- The wall between two neighbouring module ports at 19 mm pitch. It latches a module on either side and braces the cage's front rim.
- Datum: x from the rim's front face (rearward negative), z from the board, y from the wall's middle.
- Modules: sides 0.05 to 0.45 from the wall. Latch faces x -12.8, at z 6.3 toward +y and z 3.4 toward -y. Each pulls forward with 62.5 N.
- Roof z 9.5 to 9.75 and floor z 0.35 to 0.6, with 0.3 slots for a wall up to 0.25 thick, widened to 0.65 toward +y where a tab folds; rear wall x -53.1 to -53.35, notched 0.65 wide.
- Board: 1.05 holes at x -8.1, -17.1, -26.1, -35.1, -45.7. Connectors behind x -41 need the space below z 1.2.
- Rim: back faces x -2 above the mouth and x -3.4 below it; recesses 0.6 deep in its front, at z 0 and 10.1.
- EMI spring: 0.05 strip, welded over the wall's front edge from z 1.15 to 8.95, behind the rim's front face. Its fingers lie along both sides back to x -5.3.
- It enters from below, before the floor and rim.
- 250,000 a year.

Two latches in one 0.25 mm wall can't share the same metal, so I put one tongue above the other in a single window, bent to opposite sides. Each is 7.2 mm long, 2.6 mm wide and stands out 0.7 mm. A module 0.05 mm from the wall strains it 3 x 0.65 x 0.25 / (2 x 7.2²) = 0.47%, which calls for hard phosphor bronze. The tips point rearward, so a pull can't cam them open.

The blank comes from a progressive die and is nickel plated. Its tabs leave the die straight, since they must pass through the slots, and are folded at assembly: one on the roof, one behind the rear wall, two under the floor. Three straight keys stand in the roof for welding.

At the front, heels 1.3 mm long bear on the rim's back, above and below the mouth. Two ears, only 0.4 mm high, reach through and fold into its recesses. Five needle-eye pins take the latch load into the board.

The model, in FreeCAD:

```python
"""Divider. Wall between two ports, with a latch tongue for each of them."""

import math
import FreeCAD as App
import Part
from FreeCAD import Vector

PORT_H = 8.9
ROOF = 9.75
T, BEND_R = 0.25, 0.5  # cage strip and inside radius
CEILING = ROOF - T
FLOOR = CEILING - PORT_H
MID_Z = FLOOR + PORT_H / 2
FRONT, LATCH_TIP = -0.2, -12.8
STOP_X = LATCH_TIP - 29.9
REAR_IN = STOP_X - 10.4
REAR_OUT = REAR_IN - T
WALL_END = REAR_IN + BEND_R
BAY_X = -41
BAY_Z = 1.2
SLIT = 0.3
RELIEF = 0.15
HAIR = 0.05
LATCH_END, LATCH_W, LATCH_Z, LATCH_REACH = -13.4, 2.6, 6.3, 0.7
LATCH_ROOT = LATCH_TIP + 7.2
LOW_LATCH_Z = LATCH_Z - LATCH_W - SLIT
TAIL, PIN_W, NECK_W, TIP_W, SHOULDER_W = 2.2, 1.2, 0.8, 0.4, 2.4
EYE_W, EYE_L, EYE_Z = 0.6, 1.7, -1
SIDE_PINS = [-12.6, -21.6, -30.6, -39.6, -50.2]
DIVIDER_PINS = [x + 4.5 for x in SIDE_PINS]
KEY_L = 2
KEY_XS = [-20, -33, -47]
FOLD_L, ROOF_FOLD_X, FLOOR_FOLD_XS = 1.4, -5.5, SIDE_PINS[0:3:2]
FOLD_ROOT = BEND_R + RELIEF  # from the face that a tab is folded onto
EAR_H, HEEL_L, HEEL_TOP = 0.4, 1.3, 11.1
FLANGE_BOTTOM = -1
FLANGE_T = 2
SILL_D = 3.4
MOUTH_PLAY = 0.15
MOUTH_H = PORT_H + 2 * (T + MOUTH_PLAY)
RECESS_D = 0.6


def about(middle, width):
    return middle - width / 2, middle + width / 2


def wall_between(xs, zs):
    """Rectangular piece of the wall, centred on y = 0."""
    return Part.makeBox(xs[1] - xs[0], T, zs[1] - zs[0], Vector(xs[0], -T / 2, zs[0]))


def plate(outline, thickness):
    """Plate on a closed XY outline, centred on z = 0.

    A step of two numbers is a line's end, one of four an arc's middle and end.
    """
    z = -thickness / 2
    start = Vector(*outline[0], z)
    edges = []
    for step in outline[1:] + outline[:1]:
        end = Vector(*step[-2:], z)
        if len(step) == 4:
            edges.append(Part.Arc(start, Vector(*step[:2], z), end).toShape())
        else:
            edges.append(Part.LineSegment(start, end).toShape())
        start = end
    return Part.Face(Part.Wire(edges)).extrude(Vector(0, 0, thickness))


def upright(shape):
    """Turn a shape from the XY plane up into the XZ plane."""
    return shape.rotated(Vector(0, 0, 0), Vector(1, 0, 0), 90)


def press_fit_pin():
    """Needle-eye pin with its shoulder, which seats on the board at the origin."""
    side = [(TIP_W / 2, -TAIL), (PIN_W / 2, -TAIL * 0.7), (PIN_W / 2, -TAIL * 0.3), (NECK_W / 2, 0)]
    low, high = about(EYE_Z, EYE_L - EYE_W)
    eye = plate(
        [
            (-EYE_W / 2, low),
            (0, low - EYE_W / 2, EYE_W / 2, low),
            (EYE_W / 2, high),
            (0, high + EYE_W / 2, -EYE_W / 2, high),
        ],
        2 * T,
    )
    pin = plate(side + [(-x, z) for x, z in reversed(side)], T)
    corners = [
        e for e in pin.Edges
        if abs(e.CenterOfMass.z) < HAIR and abs(e.CenterOfMass.x) > PIN_W / 2 - HAIR
    ]
    pin = upright(pin.makeFillet(PIN_W, corners))
    return pin.fuse(wall_between(about(0, SHOULDER_W), (0, BAY_Z))).cut(upright(eye))


def latch_window():
    """Opening round both tongues; the slits beside them end round."""
    pitch = LATCH_W + SLIT
    slit_zs = [LOW_LATCH_Z - pitch / 2, LATCH_Z - pitch / 2, LATCH_Z + pitch / 2]
    slit_x = LATCH_ROOT + HAIR
    window = [(LATCH_END, slit_zs[0] - SLIT / 2)]
    for z in slit_zs:
        window += [
            (slit_x, z - SLIT / 2),
            (slit_x + SLIT / 2, z, slit_x, z + SLIT / 2),
        ]
    window.append((LATCH_END, slit_zs[-1] + SLIT / 2))
    return upright(plate(window, 2 * T))


def latch_tongue():
    """Tongue of a wall at y = 0, bent toward +y; its tip points rearward, so that a pull loads it end-on."""
    bend = math.atan2(LATCH_REACH, LATCH_ROOT - LATCH_TIP)
    sin, cos = math.sin(bend), math.cos(bend)
    # Both faces bend about this centre
    bend_x = LATCH_ROOT + (BEND_R + T / 2) * math.tan(bend / 2)
    bend_y = BEND_R + T / 2

    def on_bend(radius, angle):
        return bend_x - radius * math.sin(angle), bend_y - radius * math.cos(angle)

    return plate(
        [
            (LATCH_ROOT + SLIT, -T / 2),
            (bend_x, -T / 2),
            (*on_bend(BEND_R + T, bend / 2), *on_bend(BEND_R + T, bend)),
            (LATCH_TIP - T / 2 * sin, LATCH_REACH - T / 2 * cos),
            (LATCH_TIP + T / 2 * sin, LATCH_REACH + T / 2 * cos),
            on_bend(BEND_R, bend),
            (*on_bend(BEND_R, bend / 2), bend_x, T / 2),
            (LATCH_ROOT + SLIT, T / 2),
        ],
        LATCH_W,
    )


def fold_frame(base, up):
    """Frame at base whose x runs along the global +y and whose y runs along up."""
    across = Vector(0, 1, 0)
    return App.Placement(base, App.Rotation(across, up, across.cross(up), "XYZ"))


def folded_tab(frame, width):
    """Tab that rises along +y through a sheet whose far face is y = 0, and is folded onto it toward +x."""
    bend_x = T / 2 + BEND_R
    outer = (BEND_R + T) * math.sqrt(0.5)
    inner = BEND_R * math.sqrt(0.5)
    tab = plate(
        [
            (-T / 2, -FOLD_ROOT),
            (-T / 2, -BEND_R),
            (bend_x - outer, outer - BEND_R, bend_x, T),
            (FOLD_L, T),
            (FOLD_L, 0),
            (bend_x, 0),
            (bend_x - inner, inner - BEND_R, T / 2, -BEND_R),
            (T / 2, -FOLD_ROOT),
        ],
        width,
    )
    tab.Placement = frame
    return tab


ear_zs = about(MID_Z, MOUTH_H + EAR_H)
# Tabs folded on the roof, under the floor and behind the rear wall
tabs = [
    fold_frame(Vector(ROOF_FOLD_X, 0, ROOF), Vector(0, 0, 1)),
    fold_frame(Vector(REAR_OUT, 0, BAY_Z + KEY_L / 2), Vector(-1, 0, 0)),
    *[fold_frame(Vector(x, 0, FLOOR - T), Vector(0, 0, -1)) for x in FLOOR_FOLD_XS],
]

divider = wall_between((REAR_IN, FRONT), (BAY_Z, CEILING)).fuse(wall_between((BAY_X, FRONT), (FLOOR, CEILING)))
pin = press_fit_pin()
for x in DIVIDER_PINS:
    divider = divider.fuse(pin.translated(Vector(x, 0, 0)))
for x in KEY_XS:
    divider = divider.fuse(wall_between(about(x, KEY_L), (CEILING, ROOF)))

# Heels behind the flange's top rail and sill take the gasket's push; ears reach through it
divider = (
    divider.fuse(wall_between((-FLANGE_T - HEEL_L, -FLANGE_T), (CEILING, HEEL_TOP)))
    .fuse(wall_between((-SILL_D - HEEL_L, -SILL_D), (FLANGE_BOTTOM, FLOOR)))
    .fuse(wall_between((-SILL_D, -FLANGE_T), (ear_zs[0] - EAR_H / 2, FLOOR)))
)
for z in ear_zs:
    divider = divider.fuse(wall_between((-FLANGE_T, -RECESS_D - FOLD_ROOT), about(z, EAR_H)))
divider = divider.removeSplitter()

# The rear corner clears the cover's bend; one window holds both tongues
divider = divider.cut(wall_between((REAR_IN, WALL_END), (CEILING - BEND_R, CEILING))).cut(latch_window())

tongue = latch_tongue()
divider = (
    divider.fuse(tongue.translated(Vector(0, 0, LATCH_Z)))
    .fuse(tongue.rotated(Vector(0, 0, 0), Vector(1, 0, 0), 180).translated(Vector(0, 0, LOW_LATCH_Z)))
)

for frame in tabs:
    notch = Part.makeBox(
        2 * T, FOLD_ROOT, KEY_L + 2 * SLIT, Vector(-T, -FOLD_ROOT, -KEY_L / 2 - SLIT)
    )
    notch.Placement = frame
    divider = divider.cut(notch).fuse(folded_tab(frame, KEY_L))
for z in ear_zs:
    divider = divider.fuse(folded_tab(fold_frame(Vector(-RECESS_D, 0, z), Vector(1, 0, 0)), EAR_H))

result = divider.removeSplitter()
Part.show(result)
```
